We need the pressure body of a compact air cylinder, 50,000 a year. Depths run from its front face.

- Piston: runs in a 40 H9 bore; its 37 mm tail strikes the rear end at 65.5 mm. Its seal, 41.1 mm when unconfined, works from 26.9 to 61 mm.
- Front cover: 41.9 mm flange ending at 6.05 mm, O-ring at 7.4 to 9.4 mm, held by a DIN 472 42 x 1.75 ring with its front at 2 mm.
- Air: two R 1/8 fittings on one side, at 12.5 and 62 mm, with up to 7.4 mm of thread. Air enters between 10.7 and 16.7 mm, and behind 61 mm.
- Machine: M6 screws, 10 mm deep, on a 40 mm square at either end.
- Switches for 4 mm round slots, on any side.

Pressure is 1 MPa; each stop takes 8.5 kN. Room: 60 mm wide, 80 mm long.

At this volume an extrusion die pays, so the 6063-T6 profile brings eight switch slots, a port ridge and four 4.6 mm voids where the M6 holes are then drilled true to the bore. The centre stays solid. Boring it blind to 65.5 mm leaves a 4 mm rear wall with no joint to seal. At 1 MPa that wall sees about 0.75 × 1 × 20.6² / 4² = 20 MPa, and a 1 mm blend eases the corner for the blows.

The 48 mm core leaves only 3.4 mm outside the relieved bore, too little for 7.4 mm of thread, so the ridge rises to 31 mm from the axis.

The bore is honed to 40.05 mm, and hard anodising closes it to 40.025 mm. It widens to 41.2 mm at the front airway, so the free seal passes the hole's edge, and again behind 61 mm, where the hone runs out. The cover's seat is 42 mm across and 6.35 mm deep, which leaves the flange 0.3 mm free.

The model, in CadQuery:

```python
"""Cylinder tube."""

from math import radians, tan
import cadquery as cq

BORE = 40
EDGE = 0.3  # broken edges
RAMP_ANGLE = 30  # slopes that a seal passes
TUBE_LENGTH = 69.5
TUBE_WIDTH = 52
CORE_WIDTH = 48
LOBE_FOOT = 15.5
RIDGE_HEIGHT = 5
RIDGE_WIDTH = 15
RIDGE_FOOT = 16
PROFILE_RADIUS = 0.4
SLOT_D = 4.3  # takes switches for the 4 mm round slot (C-slot)
SLOT_MOUTH = 3.2
SLOT_ACROSS = 12.4
SLOT_OUT = 22
MOUNT_PITCH = 40  # four M6 x 1 in each end face
MOUNT_D = 6
MOUNT_VOID_D = 4.6  # extruded right through
MOUNT_CORE_D = 5  # drilled true to the bore
MOUNT_CORE_DEPTH = 14
MOUNT_DEPTH = 11.5  # 10 of full thread and the tap's lead
MOUNT_SINK_D = 7
HONED_D = BORE + 0.05  # 25 um of hard anodising bring it to 40 H9
REAR_WALL = 4  # in one piece with the tube
REAR_WALL_BLEND = 1  # takes the piston's blows into the barrel
BORE_DEPTH = TUBE_LENGTH - REAR_WALL
SEAT_D = 42
SEAT_DEPTH = 6.35
RAMP_MOUTH_D = BORE + 1
RING_DEPTH = 2
RING_GROOVE_D = 44.5  # DIN 472, 42 x 1.75
RING_GROOVE_WIDTH = 1.85
PORT_D = 9.728
PORT_CORE_D = 8.6
PORT_FULL_THREAD = 7.4  # takes the longest R 1/8 that ISO 7-1 allows
PORT_TAP_DEPTH = PORT_FULL_THREAD + 1  # with the lead of a form F bottoming tap
PORT_DEPTH = PORT_TAP_DEPTH + 1.4
PORT_SINK_D = 10.6
FRONT_PORT = 12.5
REAR_PORT = TUBE_LENGTH - 7.5
AIRWAY_D = 4  # passes the exhaust of 500 mm/s
AIRWAY_OFFSET = 1.2  # behind the collar's spigot in front, and behind the piston seal's travel at the rear
FRONT_AIRWAY = FRONT_PORT + AIRWAY_OFFSET
REAR_AIRWAY = REAR_PORT + AIRWAY_OFFSET
RELIEF_D = 41.2  # wider than the piston seal, which so goes in and out clear of the front airway's edge
RELIEF_RAMP = (RELIEF_D - HONED_D) / 2 / tan(radians(RAMP_ANGLE))
RELIEF_FROM = FRONT_AIRWAY - AIRWAY_D / 2 - EDGE
RELIEF_TO = FRONT_AIRWAY + AIRWAY_D / 2 + EDGE
RUN_OUT_FROM = BORE_DEPTH - 3.5  # a second relief, wholly behind the piston seal's groove, in which the hone runs out
LOBE_RADIUS = (TUBE_WIDTH - MOUNT_PITCH) / 2
RIDGE_TOP = TUBE_WIDTH / 2 + RIDGE_HEIGHT


def inward(edge):
    """The smaller of an edge's distances from the two middle planes."""
    center = edge.Center()
    return min(abs(center.x), abs(center.y))


def tube_profile():
    """The outside of the extrusion: a square core, four lobes, the port ridge and eight switch slots."""
    core, outer = CORE_WIDTH / 2, TUBE_WIDTH / 2
    crest = LOBE_FOOT + outer - core
    lobe = (
        cq.Workplane("XY")
        .polyline([(LOBE_FOOT, LOBE_FOOT), (core, LOBE_FOOT), (outer, crest), (outer, outer), (crest, outer), (LOBE_FOOT, core)])
        .close()
        .extrude(-TUBE_LENGTH)
        .edges(">(1,1,0)")
        .fillet(LOBE_RADIUS)
    )
    slots = (
        cq.Workplane("XY")
        .pushPoints([(-SLOT_ACROSS, SLOT_OUT), (SLOT_ACROSS, SLOT_OUT)])
        .circle(SLOT_D / 2)
        .extrude(-TUBE_LENGTH)
    )
    mouths = (
        cq.Workplane("XY")
        .pushPoints([(-SLOT_ACROSS, SLOT_OUT + SLOT_D / 2), (SLOT_ACROSS, SLOT_OUT + SLOT_D / 2)])
        .rect(SLOT_MOUTH, SLOT_D)
        .extrude(-TUBE_LENGTH)
    )
    slots = slots.union(mouths)
    ridge = (
        cq.Workplane("XY")
        .polyline([(-RIDGE_FOOT / 2, core), (RIDGE_FOOT / 2, core), (RIDGE_WIDTH / 2, RIDGE_TOP), (-RIDGE_WIDTH / 2, RIDGE_TOP)])
        .close()
        .extrude(-TUBE_LENGTH)
    )

    profile = cq.Workplane("XY").rect(CORE_WIDTH, CORE_WIDTH).extrude(-TUBE_LENGTH).union(ridge)
    for angle in (0, 90, 180, 270):
        profile = profile.union(lobe.rotate((0, 0, 0), (0, 0, 1), angle))
    profile = profile.edges("|Z").filter(lambda e: inward(e) < MOUNT_PITCH / 2 - 1).fillet(PROFILE_RADIUS)
    for angle in (0, 90, 180, 270):
        profile = profile.cut(slots.rotate((0, 0, 0), (0, 0, 1), angle))
    return (
        profile.edges("|Z")
        .filter(lambda e: abs(abs(inward(e) - SLOT_ACROSS) - SLOT_MOUTH / 2) < 1e-3)
        .fillet(EDGE)
    )


# Blind bore: the collar's seat, the piston seal's ramp, the relief at the front airway, the barrel, and the hone's run-out
bore_corners = [
    (0, 0), (SEAT_D + 2 * EDGE, 0), (SEAT_D, -EDGE), (SEAT_D, -SEAT_DEPTH),
    (RAMP_MOUTH_D, -SEAT_DEPTH), (HONED_D, -SEAT_DEPTH - (RAMP_MOUTH_D - HONED_D) / 2 / tan(radians(RAMP_ANGLE))),
    (HONED_D, RELIEF_RAMP - RELIEF_FROM), (RELIEF_D, -RELIEF_FROM), (RELIEF_D, -RELIEF_TO), (HONED_D, -RELIEF_TO - RELIEF_RAMP),
    (HONED_D, RELIEF_RAMP - RUN_OUT_FROM), (RELIEF_D, -RUN_OUT_FROM), (RELIEF_D, -BORE_DEPTH), (0, -BORE_DEPTH),
]
bore = (
    cq.Workplane("XZ")
    .polyline([(d / 2, z) for d, z in bore_corners])
    .close()
    .revolve(360, (0, 0, 0), (0, 1, 0))
    .faces("<Z")
    .edges()
    .fillet(REAR_WALL_BLEND)
)
ring_groove = cq.Workplane("XY", origin=(0, 0, -RING_DEPTH)).circle(RING_GROOVE_D / 2).extrude(-RING_GROOVE_WIDTH)
tube = tube_profile().cut(bore).cut(ring_groove)

# Mounting holes
tube = (
    tube.faces(">Z").workplane(origin=(0, 0, 0))
    .rarray(MOUNT_PITCH, MOUNT_PITCH, 2, 2)
    .hole(MOUNT_VOID_D)
)
for end in (">Z", "<Z"):
    tube = (
        tube.faces(end).workplane(origin=(0, 0, 0))
        .rarray(MOUNT_PITCH, MOUNT_PITCH, 2, 2)
        .hole(MOUNT_CORE_D, MOUNT_CORE_DEPTH)
        .faces(end).workplane(origin=(0, 0, 0))
        .rarray(MOUNT_PITCH, MOUNT_PITCH, 2, 2)
        .cskHole(MOUNT_D, MOUNT_SINK_D, 90, MOUNT_DEPTH)
    )

# Ports, and the airways from their floors into the bore
for port, airway in ((FRONT_PORT, FRONT_AIRWAY), (REAR_PORT, REAR_AIRWAY)):
    tube = (
        tube.faces(">Y").workplane(origin=(0, RIDGE_TOP, -port))
        .cskHole(PORT_D, PORT_SINK_D, 90, PORT_TAP_DEPTH)
        .faces(">Y").workplane(origin=(0, RIDGE_TOP, -port))
        .hole(PORT_CORE_D, PORT_DEPTH)
        .faces(">Y").workplane(origin=(0, RIDGE_TOP, -airway))
        .hole(AIRWAY_D, RIDGE_TOP)
    )

result = tube
```
